Please design the support for a twin-rod air cylinder that pushes cartons across a conveyor. It hangs on the rear ends of two upright plates.

Datum: the point midway between the plates' M5 threads, on their end faces. X is the push direction, Y points away from the plates, Z up.
- Plates: 12 mm thick, threads at X ±23.
- Cylinder: 41 wide, 17 high, 86 long, from X −51.7 to 34.3. Its underside is at Z 24 and its centre line at Y 60. Two M3 screws come down through it at X 12.3, Y 42.5 and 77.5, and reach 8 mm below it.
- Carton sensor: lies at Z 24 too, held by M3 screws at X 28, Y 3.3 and 28.7, which reach 5 mm below it.

The cylinder pushes with 79 N, at most 94, many times an hour, and its line must not wander. We build 20 a year.

The cylinder lies 60 mm behind the plates and above their threads, so an angle does the job: a flat shelf, with a short leg down to the screws.

The shelf is 86 mm long, which supports the whole cylinder body, and 82 mm deep, ending 1.5 mm beyond its side. At 12 mm thick it takes the cylinder's M3 screws in through threads and the sensor's in blind threads 7 mm deep. Both units then share one milled face, which fixes the sensor's place relative to the pusher.

The leg is also 12 mm thick and 34 mm high overall. Pushing twists the seat about the vertical: 94 N × 60 mm = 5.6 N m, or 123 N on each of the two M5 screws 46 mm apart, which is little for M5.

I mill it from one block of 6061-T6 rather than joining two plates, because a joint in the corner could shift under repeated pushes. The cross holes are drilled in a jig.

The part in CadQuery (millimetres):

```python
"""Locator seat. The brief's datum lies at X -174, Y -60, Z -24 here; the axes point the same way."""

import cadquery as cq

SIDES = {-1: "left", 1: "right"}
PITCH = {3: 0.5, 4: 0.7, 5: 0.8, 6: 1, 8: 1.25, 12: 1.75}
CLEAR = {3: 3.4, 4: 4.5, 5: 5.5, 6: 6.6, 8: 9}
CARTON_W = 140
CARTON_L = 102
LOCATE_Y = 195
OVERTRAVEL = 2  # the pusher meets the carton this far before its stroke ends
DATUM_X = CARTON_W / 2 + 0.3
EYE_HOLES = (-12.7, 12.7)
EYE_BEAM = 5
HEAD_STROKES = {-1: 100, 1: 75}
FEED_XS = {s: s * (74 + HEAD_STROKES[s]) for s in SIDES}
FEED_GAP = 34
FEED_WALL_T = 12
FEED_WALL_Y = (-125, 135)
TWIN_W = 41
TWIN_PLATE = (2, 12)
TWIN_HOLES = (-17.5, 17.5)
TWIN_HOLE_AT = 22
LOCATOR_STROKE = 40
PUSH_BLOCK = (20, 50, 24)
LOCATOR_SEAT_X, LOCATOR_SEAT_Z, LOCATOR_SEAT_T, LOCATOR_SCREW_Z = (-226, -140), (1064, 1098), 12, 1074  # on the rear ends of the two plates
LOCATOR_EYE_AT = (-146, LOCATE_Y - CARTON_L / 2 + 2 + EYE_BEAM)
LOCATOR_FACE_X = DATUM_X - CARTON_W + OVERTRAVEL - LOCATOR_STROKE - PUSH_BLOCK[0] - TWIN_PLATE[1]


def both(size):
    return (-size / 2, size / 2)


def span(ends):
    return abs(ends[1] - ends[0])


def block(x, y, z):
    """A box between two values of x, y and z."""
    return cq.Workplane("XY", origin=(x[0], y[0], z[0])).box(span(x), span(y), span(z), centered=False)


def bores(body, plane, points, d, depth):
    """Round holes into the face that lies on that plane."""
    return body.copyWorkplane(plane).pushPoints(points).circle(d / 2).cutBlind(-depth)


def taps(body, plane, points, d, depth):
    """Blind threads, drilled three pitches deeper than they are tapped."""
    body = bores(body, plane, points, d, depth)
    return bores(body, plane, points, round(d - PITCH[d], 1), depth + 3 * PITCH[d])


front, low = FEED_WALL_Y[1] - LOCATE_Y, -span(LOCATOR_SEAT_Z)
top_face = cq.Workplane("XY")
front_face = cq.Workplane("XZ", origin=(0, front, 0))

seat = block(LOCATOR_SEAT_X, (front, TWIN_W / 2 + 1.5), (-LOCATOR_SEAT_T, 0))
seat = seat.union(block(LOCATOR_SEAT_X, (front, front + LOCATOR_SEAT_T), (low, 0)))
seat = bores(seat, front_face, [(FEED_XS[-1] + u, LOCATOR_SCREW_Z - LOCATOR_SEAT_Z[1]) for u in both(FEED_GAP + FEED_WALL_T)], CLEAR[5], LOCATOR_SEAT_T)
seat = bores(seat, top_face, [(LOCATOR_FACE_X - TWIN_HOLE_AT, y) for y in TWIN_HOLES], 3, LOCATOR_SEAT_T)
seat = taps(seat, top_face, [(LOCATOR_EYE_AT[0], LOCATOR_EYE_AT[1] - LOCATE_Y + y) for y in EYE_HOLES], 3, 7)

result = seat
```
